- Closes an unused expansion-card position at a server's rear, in place of a standard card bracket: 18.42 mm wide, 120 mm tall.
- Datums: the slot's middle, the top of a level ledge, and the rear panel's inner face.
- The panel window is 14 mm wide, from 11 to 100 mm below the ledge.
- The ledge runs rearward from the panel. It has an M3 thread 9.2 mm to one side of the middle and 7 mm behind the inner face.
- A 5 mm gap lies between the panel and the card deck inside, starting 116 mm below the ledge. The lower end is located there.
- Neighbouring slots are at 20.32 mm pitch and may hold the same blank.
- Air leaves through it: at least 40% of the window open, and no passage for a 6 mm rod.
- 32,000 a year.

This has to behave like a card bracket, so it takes the same form: a flat plate with a flange on top and a narrow tongue below. The tongue is 10.2 mm wide and drops 4 mm into the gap behind the panel. One screw through the flange holds the top.

The screw lies almost at the plate's edge, so the flange has an ear that reaches 13 mm from the middle. On the other side the flange stops at 6 mm. At full width it would run into the next blank's ear; as drawn there is 1.3 mm between them.

Two columns of fourteen 4.8 mm squares open 645 mm², which is 52% of the window.

The load is only handling, so 0.8 mm galvanised steel is enough. At 32,000 a year a progressive die pays: it pierces, trims and folds the blank in one pass.

The model, in CadQuery:

```python
"""Slot blank."""

import cadquery as cq

THIN = 0.8
SQUARES = (4.8, 6)
BLANK = (18.42, 120)
BLANK_SCREW = (9.2, 7)

half = BLANK[0] / 2
blank = (
    cq.Workplane("XZ")
    .polyline([(-half, -2 * THIN), (-half, -112), (-5.1, -115), (-5.1, -BLANK[1]), (5.1, -BLANK[1]), (5.1, -115), (half, -112), (half, -2 * THIN)])
    .close()
    .extrude(THIN)
)

# Bent sheet
fold = (
    cq.Workplane("YZ", origin=(-6, 0, 0))
    .moveTo(11.4, THIN)
    .lineTo(THIN, THIN)
    .tangentArcPoint((-THIN, -THIN), relative=False)
    .lineTo(-THIN, -5)
    .lineTo(0, -5)
    .lineTo(0, -THIN)
    .tangentArcPoint((THIN, 0), relative=False)
    .lineTo(11.4, 0)
    .close()
    .extrude(half + 6)
)
tab = cq.Workplane("XY", origin=(0, 2.5, 0)).box(13, 11.4 - 2.5, THIN, centered=False)
blank = blank.union(fold).union(tab)

screw = cq.Workplane("XY", origin=(0, 0, -1)).moveTo(*BLANK_SCREW).circle(3.4 / 2).extrude(3)
blank = blank.cut(screw)

squares = (
    cq.Workplane("XZ", origin=(0, 0, -55))
    .rarray(SQUARES[1], SQUARES[1], 2, 14)
    .rect(SQUARES[0], SQUARES[0])
    .extrude(2 * THIN, both=True)
)
blank = blank.cut(squares)

result = blank
```
